- Rear disc of a spinning wire-stripping head; it joins the head to a motor shaft.
- Distances run along the shaft from the outer face of a fixed front plate, positive toward the operator.
- Shaft: 11 mm, ending at +13, with a key 4 mm wide and 16 mm long whose top is 7 mm from the axis. It passes a 28 mm hole in the plate; the motor's spigot ends at −7.5.
- The head's other parts begin at +21. There, 24 mm off the axis, sit two posts at 90° and 180° from the key, each with an 8 × 3 mm spigot tapped M4, and at 270° a hardened 6 mm pin that starts at +14 and must stay fast.
- It must be possible to lock it on the shaft, and to release it, with motor and plate in place.
- Loads: 0.45 N m at stall, 40 N along the shaft, up to 1,450 rpm.
- A guard leaves a radius of 33 mm.
- 1,000 needed yearly.

The disc has to sit true on the shaft, so hub, rim and bore are turned in one chucking from 6061-T6. Aluminium keeps the spinning mass low. The seats for posts and pin are then milled in one holding, and the keyway is broached right through.

The disc is 62 mm across and 10 mm thick. The shaft reaches only 2 mm into it, so a 26 mm hub extends 17 mm back through the plate's hole. Together they grip 19 mm of shaft, with 1 mm of air round the hub. At stall the key carries 0.45 / 0.0055 = 82 N. Two M5 set screws hold the disc against the pull; they lie 6 mm in front of the plate, where a hex key gets in.

The pin is pressed 7 mm deep into a 5.98 mm seat, down to a step; a 4 mm hole behind it lets the air out. The posts sit in 8 mm seats and are drawn in by M4 screws sunk from behind, with 2.6 mm of metal between.

CAD program (build123d, mm):

```python
"""Hub disc. Origin on the disc's rear face."""

from build123d import *

EDGE = 0.5  # broken edges
LEAD_IN = 0.3  # on shaft ends and short seats
CLEAR = {3: 3.4, 4: 4.5, 5: 5.5}
COUNTERBORE = {3: (6, 3.3), 4: (8, 4.4), 5: (10, 5.4)}  # across, deep
PLATE_T = 10
SHAFT_D = 11
SHAFT_L = 23
KEY_W = 4
KEYWAY_TOP = 7.3
HEAD_D = 62
HUB_DISC_X, HUB_DISC_T = 11, 10
GAP_X = HUB_DISC_X + HUB_DISC_T
HUB_D, HUB_L, HUB_ROOT, HUB_VENT = 26, 17, 1, 9
HUB_FLOOR = SHAFT_L - PLATE_T - HUB_DISC_X  # where the shaft's end lies in the disc
HUB_SCREW_Z = -5
HUB_SCREW_ANGLES = (0, 90)
POST_R = 24
SLIDE_POST, STOP_POST, PIVOT = (0, POST_R), (-POST_R, 0), (0, -POST_R)
POST_SEAT_D, POST_SEAT = 8, 3
PIN_X, PIN_SEAT_D, PIN_VENT = 14, 5.98, 4  # an undersize dowel reamer, as the disc is aluminium
DOWN = (Align.CENTER, Align.CENTER, Align.MAX)
UP = (Align.CENTER, Align.CENTER, Align.MIN)


def facing(origin, z_dir, x_dir=None):
    """A place whose z points along z_dir."""
    return Plane(origin, x_dir=x_dir, z_dir=z_dir).location


def radial(angle, r, z):
    """A place at radius r whose z points away from the spindle."""
    return Rot(0, 0, angle) * Pos(r, 0, z) * Rot(0, 90, 0)


def circle_at(builder, d, z):
    """The round edge of that diameter and height on a turned piece."""
    return builder.edges().filter_by(GeomType.CIRCLE).sort_by(lambda e: abs(e.radius - d / 2) + abs(e.arc_center.Z - z))[0]


def seat(d, depth, mouth=LEAD_IN):
    """The room of a reamed or bored seat under z = 0, with its lead-in."""
    with BuildPart(mode=Mode.PRIVATE) as hole:
        with BuildSketch(Plane.XZ):
            Polygon((0, 0), (0, -depth), (d / 2, -depth), (d / 2, -mouth), (d / 2 + mouth, 0), align=None)
        revolve(axis=Axis.Z)
    return hole.part


bore, pin_seat, post_seat = seat(SHAFT_D, HUB_L + HUB_FLOOR, EDGE), seat(PIN_SEAT_D, GAP_X - PIN_X), seat(POST_SEAT_D, POST_SEAT)
with BuildPart() as disc:
    Cylinder(HEAD_D / 2, HUB_DISC_T, align=UP)
    chamfer(disc.edges().filter_by(GeomType.CIRCLE), EDGE)
    Cylinder(HUB_D / 2, HUB_L, align=DOWN)
    chamfer(circle_at(disc, HUB_D, -HUB_L), EDGE)
    fillet(circle_at(disc, HUB_D, 0), HUB_ROOT)
    Hole(HUB_VENT / 2)
    with Locations(facing((0, 0, -HUB_L), (0, 0, -1))):  # 11 H7; the shaft's end meets the floor
        add(bore, mode=Mode.SUBTRACT)
    Box(KEYWAY_TOP, KEY_W, 2 * HUB_L, align=(Align.MIN, Align.CENTER, Align.CENTER), mode=Mode.SUBTRACT)
    with Locations(*[radial(angle, 0, HUB_SCREW_Z) for angle in HUB_SCREW_ANGLES]):
        Cylinder(5 / 2, HUB_D, align=UP, mode=Mode.SUBTRACT)
    with Locations((*PIVOT, HUB_DISC_T)):  # the pin is pressed down to the step
        add(pin_seat, mode=Mode.SUBTRACT)
        Hole(PIN_VENT / 2)
    with Locations((*SLIDE_POST, HUB_DISC_T), (*STOP_POST, HUB_DISC_T)):  # 8 H7
        add(post_seat, mode=Mode.SUBTRACT)
    with Locations(*[facing((*post, 0), (0, 0, -1)) for post in (SLIDE_POST, STOP_POST)]):
        CounterBoreHole(CLEAR[4] / 2, COUNTERBORE[4][0] / 2, COUNTERBORE[4][1])

result = disc.part
```
